Instruments and circuit boards of a generator set sit in a cabinet 640 mm wide, 440 mm high and 200 mm deep; we need its top and two sides. The back is a separate plate on rubber mounts, and it carries everything else, about 15 kg, through lips 636 mm apart over their outside, with pilot holes 186 mm behind the front at heights of 50, 220 and 390 mm. Two doors hang at the outer edges of the front, on hinges whose M5 nuts lie 22 mm behind the front at heights of 60, 220 and 380 mm. A floor plate, 636 mm wide, and an upright between the doors will be added. The engine shakes the cabinet. One per set, 300 a year.

One strip of sheet, folded twice, makes the top and both sides, so the cabinet has no seam on top where dripping water could enter. It is 2 mm steel, laser cut. At that thickness the inside is 636 mm wide, which fits the floor. The back plate's lips are just as wide, so they have no play, and the powder on the four faces that meet takes up about 0.3 mm more. The back plate's designer is therefore asked to fold it to 635 mm over its lips. That leaves 0.7 mm of play after powder coating, and the screws then draw lips and sides together. The inside stays at 636 mm, to suit the floor.

Each side has two rows of three 5.5 mm holes. The front row, 22 mm in, takes the M5 screws of a door's hinge. The rear row, 186 mm in, takes 4.8 mm tapping screws into the back plate's lips. Six of these hold the 15 kg, 25 N each at rest. With the doors shut the weight hangs some 135 mm in front of them, and this 20 N m pulls or pushes the top and bottom pairs, 340 mm apart, with another 30 N per screw. Those four so carry about 40 N each, and there is ample reserve for shaking. With the six out, and the wiring to the doors and through the floor undone, the whole front comes off the back plate and leaves the boards in the open.

The bottom stays open for the floor plate, which is welded in with the upright before powder coating and squares up the fold.

CAD program (build123d, mm):

```python
"""Control box. The top and the two sides."""

from build123d import *

CLEAR = {4: 4.5, 5: 5.5, 6: 6.6, 8: 9, 10: 11, 12: 13.5, 16: 17.5}
SHEET = 2
WALL_HOLE = 22
CONTROL_W = 640
CONTROL_H = 440
CONTROL_DEEP = 200
BACK_SCREW_SET = 14
BACK_SCREW_Z = (50, 220, 390)
PANEL_HINGE_HOLES = (-160, 0, 160)
ADD = Mode.ADD
CUT = Mode.SUBTRACT
ALONG = {"X": (1, 0, 0), "Y": (0, 1, 0), "Z": (0, 0, 1)}


def across(axis, at):
    return {"X": Plane.YZ.offset(at), "Y": Plane.XZ.offset(-at), "Z": Plane.XY.offset(at)}[axis]


def push(sketch, axis, start, end, mode=ADD):
    """Extrudes a section along an axis."""
    extrude(across(axis, min(start, end)) * sketch, amount=abs(end - start), dir=ALONG[axis], mode=mode)


def boss(axis, start, end, diameter, places=((0, 0),), bore=0, mode=ADD):
    with BuildSketch(mode=Mode.PRIVATE) as sketch:
        with Locations(*places):
            Circle(diameter / 2)
            if bore:
                Circle(bore / 2, mode=CUT)
    push(sketch.sketch, axis, start, end, mode)


def holes(axis, start, end, diameter, places=((0, 0),)):
    boss(axis, start, end, diameter, places, mode=CUT)


def fold(axis, start, end, points, t=SHEET, r=None):
    """Folded sheet: the points follow one face, the metal lies t to their left, and bends have the inside radius r."""
    r, face = r or t, [Vector(p) for p in points]
    ways = [(b - a).normalized() for a, b in zip(face, face[1:])]
    lefts = [Vector(-w.Y, w.X) for w in ways]
    back = [p + (m + n) * (t / (1 + m.dot(n))) for p, m, n in zip(face, [lefts[0], *lefts], [*lefts, lefts[-1]])]
    with BuildSketch(mode=Mode.PRIVATE) as section:
        Polygon(*[(p.X, p.Y) for p in face + back[::-1]], align=None)
        for k in range(1, len(face) - 1):
            outer, inner = (face[k], back[k]) if ways[k - 1].cross(ways[k]).Z > 0 else (back[k], face[k])
            fillet(section.vertices().sort_by_distance(inner)[0], r)
            fillet(section.vertices().sort_by_distance(outer)[0], r + t)
    push(section.sketch, axis, start, end)


BACK_SCREWS = [(CONTROL_DEEP - BACK_SCREW_SET, z) for z in BACK_SCREW_Z]

with BuildPart() as box:
    fold("Y", 0, CONTROL_DEEP, [(CONTROL_W, 0), (CONTROL_W, CONTROL_H), (0, CONTROL_H), (0, 0)])
    holes("X", 0, CONTROL_W, CLEAR[5], [(WALL_HOLE, CONTROL_H / 2 + z) for z in PANEL_HINGE_HOLES] + BACK_SCREWS)

result = box.part
```
